Design the forearm of a six-axis robot arm; 1,500 a year. It carries the wrist, both wrist motors and the tool's valves. Datum: wrist centre, z toward the tool, y along the wrist's axis.

- Roll reducer's output: 64 mm across, face at z -300, six M5 on a 50 mm circle, reachable only from the tool end. Lip seal 75x90x8 from z -317. Cable pipe, 18 mm.
- Wrist head: 82 mm across, 70 wide, swings ±120°. Its reducer bears at y +36 (eight M3 on 63 mm); a 45x58x7 bearing sits from y -36 to -43.
- Two motors, 40 mm square, 70 long, lie across at z -117.5 and -165, on opposite faces at y ±43; their belts need tensioning.
- Valve block, 38x48 mm, at the back, z -228; M12 socket at z -171.

Elbow overload bends it with 318 N at z +140. IP54, with a cover on each side.

This is a hollow limb with a fork at one end, which a cutter can't empty. At 1,500 a year I cast it in A356, in a metal die round sand cores, then mill the seats and paint it. The die parts at y = 0, and the sides lean 2°.

Walls are 5.5 mm. At the valve opening, 318 N at 368 mm is 117 N m; over walls 94 mm apart, with at least 200 mm² left in the back one, that is 6 MPa. Stiffness and casting set the wall.

The sides are milled flat at y ±43 for motors, belts and covers. A 44 x 98 mm window through both takes the two motors side by side, and one of 56 x 62 mm lets the valve block in. The cheeks are 6.5 mm thick, with a 7 mm pad under the wrist's reducer. Six 9 mm holes through the fork's root line up with the foot's screws, so a straight driver reaches them; plugs close them afterwards.

The model, in CadQuery:

```python
"""Forearm."""

import math
import cadquery as cq


def polar(r, degrees):
    return (r * math.cos(math.radians(degrees)), r * math.sin(math.radians(degrees)))


def ring(circle, count, start=0):
    return [polar(circle / 2, start + 360 * k / count) for k in range(count)]


def pairs(*spots):
    return [(side * u, v) for u, v in spots for side in (1, -1)]


def corners(u, v):
    return pairs((u, v), (u, -v))


LEAD_IN = 0.4


class Holes:
    def __init__(self, face, level, spots, d, depth, kind="drill", head=0, sink=0, lead=LEAD_IN):
        self.face, self.level, self.spots = face, level, spots
        self.d, self.depth, self.kind = d, depth, kind
        self.head, self.sink, self.lead = head, sink, lead


PITCH = {3: 0.5, 4: 0.7}
CLEAR = {3: 3.4, 4: 4.5, 5: 5.5}
CENTRE = [(0, 0)]
DRAFT = 2
FOREARM = 420
NECK_TOP = 102
NECK_R = 55.5
NECK_BEVEL = 1.5
FORE_FOOT = NECK_TOP + 1 - FOREARM
FORE_ROWS = [(FORE_FOOT - 4, 0, NECK_R, NECK_R, 2), (-280, 0, 53, 57, 2.5), (-230, 0, 50, 59, 3.3), (-165, 0, 48, 61, 4), (-85, 0, 45, 60.5, 4.2), (0, 0, 42.5, 60, 4.5)]
FORE_WALL = 5.5
WRIST_IN, WRIST_PLATE, FORE_STEP = 36, 43, -288
WRIST_ROOT = [(-60, -90, 28), (-34, -62.5, 23), (-16, -54.5, 13), (0, -53.5, 11), (16, -54.5, 13), (34, -62.5, 23), (60, -90, 28)]  # x, z, rounding
MOTOR_SIDE = 40
REDUCER_4_OUTPUT, REDUCER_4_SPOTS = 64, ring(50, 6, 30)
REDUCER_5_BACK, REDUCER_5_SPOTS = 41, ring(63, 8, 22.5)
BEARING_D = 58
SEAL_D, SEAL_H = 90, 8
BELT_PITCH = 5
BELTS = {5: (325, 18), 6: (420, 18)}  # length, teeth
SPAN = {axis: (length - teeth * BELT_PITCH) / 2 for axis, (length, teeth) in BELTS.items()}
GAUGE_5 = (46, 45)
HOLDER_4 = (55, NECK_TOP + 5)
HOLDER_4_WAY = 50


def zero_notch(face, level, spot, d=4):
    return Holes(face, level, [spot], d, d / 2, "notch")


def post_screw(face, level, spot, wall):
    """The hole through a wall on whose far side a tie post stands."""
    return Holes(face, level, [spot], CLEAR[4], wall, head=9.1)


def slide_taps(face, level, z):
    """The threads for a motor plate and its tension block."""
    return [Holes(face, level, pairs((MOTOR_SIDE / 2 + 8, z - 20)), 4, 9.5, "tap"),
            Holes(face, level, pairs((7, z + MOTOR_SIDE / 2 + 10 + 9)), 3, 6.5, "tap")]


FORK_SCREWS = [(0, 33), *pairs((33, -24), (35, -80), (37, -160), (33, -262))]
WRIST_SCREWS = [FORK_SCREWS[0], *pairs((33, 0))]
LEFT_FORK_SCREWS = [*WRIST_SCREWS, *FORK_SCREWS[1:5], *pairs((35, -104), (37, -187)), *FORK_SCREWS[-2:]]
INPUT_CAP_SPOTS = ring(50, 3, 30)
OUTPUT_4 = 120
NOTCH_4 = zero_notch("+X", NECK_R + 0.7, (0, HOLDER_4[1] - FOREARM))
PIPE = (15, 18)
FORE_SEAT = OUTPUT_4 - FOREARM
VALVE_Z, VALVE_PAD, OUTLET_SEAT, OUTLET_D, VALVE_BOSS = -228, -41, -45, 48, 30
OUTLET_SPOTS = ring(39, 2, 90)
WRIST_SOCKET_Z, SOCKET_PLATE, SOCKET_PAD, SOCKET_Y, SPARE_Y = -171, (56, 26), -40, 8, -12
SOCKET_PLATE_SPOTS = corners(SOCKET_PLATE[0] / 2 - 5, SOCKET_PLATE[1] / 2 - 5)
NUMBER_FIELD = (-50, [(16, -266), (16, -282)], 10)  # an oval flat for the serial number: its x, its two centres and its width
FORE_WINDOWS = [(44, 98, 6, (0, -141.5)), (56, 62, 10, (0, -237))]
FORE_HOLES = {
    "seal": Holes("-Z", FORE_FOOT, CENTRE, SEAL_D, SEAL_H, "seat"),
    "reducer 4 room": Holes("-Z", FORE_FOOT + SEAL_H, CENTRE, 80, 7.5, "pocket"),
    "reducer 4 seat": Holes("-Z", FORE_SEAT - 1.5, CENTRE, REDUCER_4_OUTPUT, 1.5, "seat"),
    "reducer 4": Holes("-Z", FORE_SEAT, REDUCER_4_SPOTS, CLEAR[5], 10),
    "pipe": Holes("-Z", FORE_SEAT, CENTRE, PIPE[1], 10, "ream"),
    "input bore": Holes("+Y", WRIST_PLATE, CENTRE, REDUCER_5_BACK, 10, "seat", lead=1),
    "input cap": Holes("+Y", WRIST_PLATE, INPUT_CAP_SPOTS, 3, 9, "tap through"),
    "reducer 5": Holes("+Y", WRIST_PLATE, REDUCER_5_SPOTS, CLEAR[3], 9, head=6, sink=3.2),
    **dict(zip(("plate 5", "block 5"), slide_taps("+Y", WRIST_PLATE, -SPAN[5]))),
    "left cover": Holes("+Y", WRIST_PLATE, LEFT_FORK_SCREWS, 4, 8.5, "tap"),
    "bearing": Holes("-Y", -WRIST_PLATE, CENTRE, BEARING_D, 8, "seat"),
    **dict(zip(("plate 6", "block 6"), slide_taps("-Y", -WRIST_PLATE, -SPAN[6]))),
    "right cover": Holes("-Y", -WRIST_PLATE, FORK_SCREWS, 4, 8.5, "tap"),
    "tie post": post_screw("-Y", -WRIST_PLATE, (28, -198.5), WRIST_PLATE - WRIST_IN),
    "gauge": Holes("+Y", WRIST_PLATE, [polar(*GAUGE_5)], 3, 7, "tap through"),
    "driver holes": Holes("+Z", -48, REDUCER_4_SPOTS, 9, 23),  # through the fork's root, in line with the foot's screws
    "air outlet": Holes("-X", -52, [(0, VALVE_Z)], OUTLET_D + 1, 52 + OUTLET_SEAT, "pocket"),
    "valve boss": Holes("-X", OUTLET_SEAT, [(0, VALVE_Z)], VALVE_BOSS, 5, "seat"),
    "valve screws": Holes("-X", OUTLET_SEAT, [(0, VALVE_Z + z) for _, z in OUTLET_SPOTS], CLEAR[3], 4),
    "socket plate": Holes("-X", OUTLET_SEAT, [(y, WRIST_SOCKET_Z + z) for y, z in SOCKET_PLATE_SPOTS], 3, 5, "tap through"),
    "user socket": Holes("-X", OUTLET_SEAT, [(SOCKET_Y, WRIST_SOCKET_Z)], 12, 5, "tap through"),
    "spare port": Holes("-X", OUTLET_SEAT, [(SPARE_Y, WRIST_SOCKET_Z)], 8, 5, "tap through")}


def mouths(holes):
    """A place at each hole's mouth, with z pointing out of the metal."""
    sign, axis = (1 if holes.face[0] == "+" else -1), "XYZ".index(holes.face[1])
    out = tuple(sign * (k == axis) for k in range(3))
    points = [(*spot[:axis], holes.level, *spot[axis:]) for spot in holes.spots]
    return [cq.Plane(origin=p, xDir=(0, 1, 0) if axis == 0 else (1, 0, 0), normal=out).location for p in points]


def hole_outline(h):
    r, mouth = h.d / 2, []
    if h.kind == "notch":
        return [(0, 0), (r, 0), (0, -r)]
    if h.head:
        mouth = [(h.head / 2, 0), (h.head / 2, -h.sink), (r, -h.sink)] if h.sink else [(h.head / 2, 0), (r, r - h.head / 2)]
    elif h.kind == "seat":
        mouth = [(r + h.lead, 0), (r, -h.lead)]
    floor = [(r, -h.depth), (0, -h.depth)]
    if h.kind == "tap":
        core, deep = (h.d - PITCH[h.d]) / 2, h.depth + 2 * PITCH[h.d]
        floor = [(r, -h.depth), (core, -h.depth), (core, -deep), (0, -deep)]
    return [(0, 0), *(mouth or [(r, 0)]), *floor]


def machine(body, *groups, frame=cq.Location()):
    """Takes these holes out of the body."""
    for holes in groups:
        tool = revolved(hole_outline(holes)).val()
        body = body.cut(cq.Workplane().newObject([tool.moved(frame * place) for place in mouths(holes)]))
    return body


def revolved(outline):
    """A solid of revolution from (radius, length) corners."""
    return cq.Workplane("XZ").polyline(outline).close().revolve(360, (0, 0, 0), (0, 1, 0))


def slab(width, height, radius, at, y0, y1):
    """A rounded rectangle in x and z, from y0 to y1."""
    return (cq.Workplane("XZ", origin=(at[0], y0, at[1]))
            .rect(width, height).extrude(y0 - y1)
            .edges("|Y").fillet(radius))


def section(z, x, a, b, n):
    """Four arcs round (x, 0): a deep, b wide, n full (2 is an ellipse), leaning in from the parting by the draft."""
    lean = b * math.tan(math.radians(DRAFT))
    turns = [math.pi / 4 * (1 - math.cos(math.pi * k / 300)) for k in range(1, 300)]
    rises = [(math.cos(t) ** (2 / n), math.sin(t) ** (2 / n)) for t in turns]
    fine = [(a, 0), *(((a - lean * v) * u, b * v) for u, v in rises), (0, b)]
    run = [0]
    for p, q in zip(fine, fine[1:]):
        run.append(run[-1] + math.dist(p, q))
    spots = [(sum(r <= s for r in run) - 1, s) for s in (run[-1] * k / 8 for k in range(1, 8))]
    points = [fine[0], *([p + (q - p) * (s - run[i]) / (run[i + 1] - run[i]) for p, q in zip(fine[i], fine[i + 1])] for i, s in spots), fine[-1]]
    pull = run[-1] / 8
    return [cq.Edge.makeSpline([cq.Vector(x + i * u, j * v, z) for u, v in points],
                               tangents=[cq.Vector(-i * lean, j * b, 0).normalized() * pull, cq.Vector(-i, 0, 0) * pull],
                               parameters=list(range(9)), scale=False)
            for i, j in ((1, 1), (-1, 1), (-1, -1), (1, -1))]


def even(rows, count):
    """Rows at even steps, on curves that pass through the given ones and never overshoot them."""
    steps = [b[0] - a[0] for a, b in zip(rows, rows[1:])]
    rates = [[(v - u) / h for u, v in zip(a, b)] for a, b, h in zip(rows, rows[1:], steps)]
    slopes = [rates[0], *([2 * p * q / (p + q) if p * q > 0 else 0 for p, q in zip(a, b)] for a, b in zip(rates, rates[1:])), rates[-1]]
    out = []
    for i in range(count):
        s, k = i * sum(steps) / (count - 1), 0
        while k < len(steps) - 1 and s > steps[k]:
            s, k = s - steps[k], k + 1
        t, h = s / steps[k], steps[k]
        out.append([(1 + 2 * t) * (1 - t) ** 2 * a + t * (1 - t) ** 2 * h * p + t * t * (3 - 2 * t) * b + t * t * (t - 1) * h * q
                    for a, b, p, q in zip(rows[k], rows[k + 1], slopes[k], slopes[k + 1])])
    return out


def limb(rows, wall=0):
    """A smooth body along z through the rows, or the room inside its wall."""
    rows = even([(z, x, a - wall, b - wall, n) for z, x, a, b, n in rows], 2 * len(rows) - 1)
    return cq.Workplane(obj=cq.Solid.makeLoft([cq.Wire.assembleEdges(section(*row)) for row in rows]))


def fore_body():
    """The limb whose last section swings round y."""
    front, _, _, other = section(*FORE_ROWS[-1])
    half = cq.Wire.assembleEdges([front, other, cq.Edge.makeLine(other.endPoint(), front.endPoint())])
    barrel = cq.Workplane().newObject([half]).toPending().revolve(180, (0, 0, 0), (0, -1, 0), clean=False)
    faces = [*limb(FORE_ROWS).faces("not >Z").vals(), *barrel.faces("not %PLANE").vals()]
    return cq.Workplane(obj=cq.Solid.makeSolid(cq.Shell.makeShell(faces)).fix())


def fork_gap(half, root, top):
    """The room between two cheeks: a round-bottomed slot that follows the ridge of the root."""
    wires = [cq.Workplane("YZ", origin=(x, 0, 0))
             .bezier([(-half, z + round_by), (-half, z - round_by / 3), (half, z - round_by / 3), (half, z + round_by)])
             .lineTo(half, top).lineTo(-half, top).close().val()
             for x, z, round_by in even(root, 15)]
    return cq.Workplane(obj=cq.Solid.makeLoft(wires))


def neck_bevel(z, toward):
    """The ring that is taken off each link's edge at the seam of axis 4; toward: the way to the other link."""
    r = NECK_R - NECK_BEVEL
    return revolved([(r + 5, z - 5 * toward), (r, z), (r, z + 10 * toward), (r + 5, z + 10 * toward)])


def fore_outside():
    forearm = fore_body().cut(cq.Workplane("XY", origin=(0, 0, FORE_FOOT)).rect(200, 200).extrude(-20))
    forearm = forearm.cut(neck_bevel(FORE_FOOT, -1))
    for side in (1, -1):
        forearm = forearm.cut(slab(200, 400, 1, (0, FORE_STEP + 200), side * WRIST_PLATE, side * 80))
    lug = (cq.Workplane("ZX", origin=(GAUGE_5[0] - 6, WRIST_IN - 3, 0))
           .placeSketch(cq.Sketch().rect(10, 22).vertices().fillet(4.5))
           .extrude(WRIST_PLATE - WRIST_IN + 3, taper=DRAFT)
           .rotate((0, 0, 0), (0, 1, 0), -GAUGE_5[1]))  # the gauge's lug
    return forearm.union(lug)


STOPS = [((16, 4), (side * 22.8, 0, -58), side * 29) for side in (1, -1)]
STOP_TAP = Holes("+Z", 0, CENTRE, 5, 10, "tap through")


def fore_gap():
    gap = fork_gap(WRIST_IN + 0.5, WRIST_ROOT, 70)
    pad = cq.Workplane("XZ", origin=(0, WRIST_IN, 0)).circle(35).extrude(WRIST_IN - WRIST_PLATE)
    gap = gap.cut(pad)  # the pad that reducer 5 bears on
    # a flat seat for each buffer
    for (d, _), at, lean in STOPS:
        above, below = [revolved([(0, 0), (d / 2 + 1.5, 0), (d / 2 + 3, z), (0, z)])
                        .rotate((0, 0, 0), (0, 1, 0), lean).translate(at) for z in (4, -4)]
        gap = gap.union(above).cut(below)
    return gap


def fore_inside():
    outline = [(-60, FORE_SEAT + 10), (60, FORE_SEAT + 10), *((x, z - 10) for x, z, _ in WRIST_ROOT[::-1])]
    room = limb(FORE_ROWS, FORE_WALL).intersect(cq.Workplane("XZ").polyline(outline).close().extrude(WRIST_IN, both=True))
    room = room.cut(slab(30, 56, 1, (VALVE_PAD - 15, VALVE_Z), -27, 27))
    room = room.cut(slab(30, SOCKET_PLATE[1] + 8, 1, (SOCKET_PAD - 15, WRIST_SOCKET_Z), -WRIST_PLATE, WRIST_PLATE))
    for window in FORE_WINDOWS:
        room = room.union(slab(*window, -WRIST_PLATE - 6, WRIST_PLATE + 6))
    return room.cut(slab(60, 14, 1, (0, FORE_HOLES["block 6"].spots[0][1]), -WRIST_IN, -60))  # a bridge for the tension block


forearm = fore_outside().cut(fore_gap()).cut(fore_inside())
forearm = machine(forearm, *FORE_HOLES.values())
forearm = forearm.cut(slab(20, SOCKET_PLATE[1] + 1, 0.1, (OUTLET_SEAT - 10, WRIST_SOCKET_Z), -60, 60))
level, (first, second), width = NUMBER_FIELD
forearm = forearm.cut(
    cq.Workplane("YZ", origin=(level, first[0], (first[1] + second[1]) / 2))
    .slot2D(first[1] - second[1] + width, width, 90)
    .extrude(-5)
)
forearm = machine(forearm, NOTCH_4, frame=cq.Location((0, 0, 0), (0, 0, 1), HOLDER_4_WAY))
for _, at, lean in STOPS:
    forearm = machine(forearm, STOP_TAP, frame=cq.Location(at, (0, 1, 0), lean))

result = forearm
```
